- Closes the rear of a drone's wing panel ahead of the aileron, and carries the aileron's hinges.
- Datum: the hinge line, with x forward from it and y outward from the panel's root.
- Skins: bonded above and below. Their inner faces form an 11° wedge that comes to a point 50 mm behind the hinge line.
- Aileron: from y = 2 to 547, swings 20° each way. Apart from the hinges, nothing fixed may come closer than 0.8 mm ahead of the hinge line.
- Hinges: four, at y = 35, 172, 345 and 515. Each has a knuckle 2.4 mm across and 2.8 mm wide along the hinge line, whose fork reaches x = 2.4, and a 2 mm barbed shank, set in epoxy, that reaches x = 14.5. A backing block in front of the part takes the shank's end.
- Load: up to 20 N on one hinge, at the servo's peak.
- The rear face is open to rain.
- 200 a year.

Because the aileron has a constant chord, the gap between the skins is the same all along the hinge line. One straight section therefore serves the full 547 mm, and it can be sawn from bevelled strip. I choose spruce, which is light, stiff along the grain, and holds glue.

The strip is 6 mm deep, from x = 0.8 to 6.8. It is 9.5 mm high at the rear and 10.7 at the front, so both bevels lie flat against the skins with room for adhesive.

At each hinge a 2.05 mm hole runs right through, and lets the shank go on into its backing block. The shank is 0.05 mm thinner than the hole, so its barbs don't bite the wood: the epoxy round them holds the hinge, and none may go in dry. A 4 mm recess, 1.6 mm deep, takes the knuckle, so the hinge axis can lie only 0.8 mm behind the wood. That keeps the slot ahead of the aileron narrow. Paint protects the open face.

The part in build123d (millimetres):

```python
"""Wing rear spar."""

import math
from collections import namedtuple
from build123d import *

SPAN = 2000
BOND = 0.05
SEAM = 0.4  # from the hinge line back to a control surface's front face
CUT = Mode.SUBTRACT
PLY = 3
CLEAR = {2: 2.4, 2.2: 2.5, 2.5: 2.9, 3: 3.4, 4: 4.5, 5: 5.5}
Panel = namedtuple("Panel", "upper lower root tip sweep length skin ribs spar flap flap_ends hinges horn webs")
WING_UPPER = ((0, 0), (0.4, 0.9), (1.5, 1.9), (5, 3.8), (10, 5.4), (20, 7.2), (30, 7.8), (40, 7.8), (50, 7.3), (60, 6.3), (70, 4.8))
WING_LOWER = ((0, 0), (0.4, -0.8), (1.5, -1.4), (5, -2.2), (10, -2.5), (20, -2.55), (30, -2.3))
TAIL_UPPER = ((0, 0), (0.4, 1), (1.5, 1.8), (5, 3.1), (10, 4.1), (20, 5.1), (34, 5.5), (50, 4.8))
WEDGE = math.atan(TAIL_UPPER[-1][1] / TAIL_UPPER[-1][0])  # half the trailing edge's angle, in wing and tail alike
CENTRE_HALF = 320
ROOT_CHORD = 292
WING_SKIN = 1.15
THINNING = 0.08  # of the outer panels' upper skins, over the rear spar
SPAR_X = -130
SPAR_Z = 5.5
Web = namedtuple("Web", "x0 y0 x1 y1")  # webs of rigid foam tie the skins together
OUTER_RIBS = (0, 150, 280, 415, 549, 677)
OUTER = Panel(WING_UPPER, WING_LOWER, root=ROOT_CHORD, tip=200, sweep=110, length=SPAN / 2 - CENTRE_HALF, skin=WING_SKIN,
              ribs=OUTER_RIBS, spar=(SPAR_X, SPAR_Z, 14), flap=48, flap_ends=(2, 547), hinges=(35, 172, 345, 515), horn=222,
              webs=tuple(Web(x0, 0, x1, OUTER_RIBS[last] + PLY) for x0, x1, last in ((-56, -96, 3), (-112, -112, 2), (-154, -186, 3))))
HINGE_GAP = 0.8
REAR_SPAR = 6
HINGE_D = 2
KNUCKLE_HOLE = 4
HORN_SCREWS = ((-8.5, 4.3), (-11.5, -4.3))


def boss(d, z0, z1, places=((0, 0, 0),), mode=Mode.ADD):
    """A cylinder along Z of each place."""
    with Locations(*places), Locations((0, 0, (z0 + z1) / 2)):
        Cylinder(d / 2, abs(z1 - z0), mode=mode)


def bore(d, z0, z1, places=((0, 0, 0),)):
    boss(d, z0, z1, places, CUT)


def flip(v):
    return Vector(v.X, -v.Y, v.Z)


def right(place):
    """The same place on the right side."""
    plane = Plane(place)
    return Plane(flip(plane.origin), flip(plane.x_dir), flip(plane.z_dir)).location


def under_hinge(panel):
    """From the hinge line to the flat underside, at the horn."""
    return Rot(0, math.degrees(WEDGE), 0) * Pos(0, panel.horn, -panel.flap * math.sin(WEDGE) - panel.skin)


OVER = Rot(180, 0, 0)


def rear_spar_section(panel, aft=HINGE_GAP, wide=REAR_SPAR):
    half = lambda x: (panel.flap + x) * math.tan(WEDGE) + (THINNING if panel is OUTER else 0)
    front = aft + wide
    return [(aft, -half(aft)), (front, -half(front)), (front, half(front)), (aft, half(aft))]


def rear_spar_ends(panel):
    return 0.5, panel.flap_ends[1] + 0.5


def strip_holes(panel, way, side=1):
    """Place, diameter and depth of the holes in a rear spar (way 1) or a control surface (way -1). They run along -Z of the place."""
    start = HINGE_GAP if way > 0 else SEAM
    mouths = [Pos(way * start, side * y, 0) * Rot(0, -90 * way, 0) for y in panel.hinges]
    holes = [(m, d, depth) for m in mouths for d, depth in ((KNUCKLE_HOLE, 2.4 - start), (HINGE_D + BOND, 13))]
    under = under_hinge(panel) if side > 0 else right(under_hinge(panel))
    return holes + ([(under * Pos(*spot) * OVER, CLEAR[2.2], 13) for spot in HORN_SCREWS] if way < 0 else [])


outline = rear_spar_section(OUTER)
ends = rear_spar_ends(OUTER)
holes = strip_holes(OUTER, 1)

with BuildPart() as wood:
    with BuildSketch(Plane.XZ.offset(-min(ends))):
        Polygon(*outline, align=None)
    extrude(amount=abs(ends[1] - ends[0]), dir=(0, 1, 0))
    for place, d, depth in holes:
        bore(d, -depth, 1, [place])
        with Locations(place * Pos(0, 0, -depth - 0.14 * d)):
            Cone(0.034 * d, d / 2, 0.28 * d, mode=CUT)  # the drill's point

result = wood.part
```
